- Job: backs up one vertical edge of an air filter's seat, so that the foam gasket is squeezed evenly.
- Datum: centre of the filter, on the seat's face. The seat is a 1 mm sheet; this piece lies behind it, centred 295 mm to one side.
- The filter's rim is 20 mm wide, and the gasket along its middle 16 mm. Inside the rim, 570 mm of width must stay open for air.
- Above and below it meets two level rails, 20 mm high and 40 mm deep, centred at ±295 mm. They close its ends.
- Load: 0.8 N/mm from the gasket along its whole length, pushing backward. It may bow by 0.3 mm.
- There is 90 mm of room behind the sheet.
- Coarsely filtered, dry air at 5 to 40 °C. 1200 a year.

Stiffness decides here, not strength. Rectangular tube of 20 x 40 x 1.2 in stainless 304, with its deep side in line with the load, has I = 27 300 mm⁴. As a beam resting on its ends it bows by 5 x 0.8 x 570⁴ / (384 x 200 000 x 27 300) = 0.20 mm, within the 0.3 allowed.

The 20 mm width matches the filter's rim, so the tube backs all of the gasket and takes nothing from the air's opening. The 40 mm depth lies flush with the rails.

The length is the clear distance between the rails, 590 - 20 = 570 mm. It is a square saw cut at both ends, with no mitre. Welding the ends to the rails shuts the tube, so one 3 mm hole in the back wall lets the hot air out.

CAD program (CadQuery, mm):

```python
"""Seat upright.

The origin is the tube's own middle, 295 to one side of the filter's centre and 21 behind the seat's face.
y runs up along the tube, and z points forward to the filter.
"""

import cadquery as cq

SHEET = 1.2
BEND = 2 * SHEET  # what a square bend takes of each leg
HEPA = 610
HEPA_RIM = 20
SEAT_OPENING = HEPA - 2 * HEPA_RIM
SEAT_TUBE_H = 40
CAP_VENT_D = 3


def box_tube(size, length):
    return (
        cq.Workplane("XY")
        .box(size[0], length, size[1])
        .edges("|Y")
        .fillet(BEND)
        .faces("|Y")
        .shell(-SHEET)
    )


upright = (
    box_tube((HEPA_RIM, SEAT_TUBE_H), SEAT_OPENING)
    .faces("<Z")
    .workplane(origin=(0, 0, 0))
    .hole(CAP_VENT_D, 2 * SHEET)  # vent for welding
)

result = upright
```
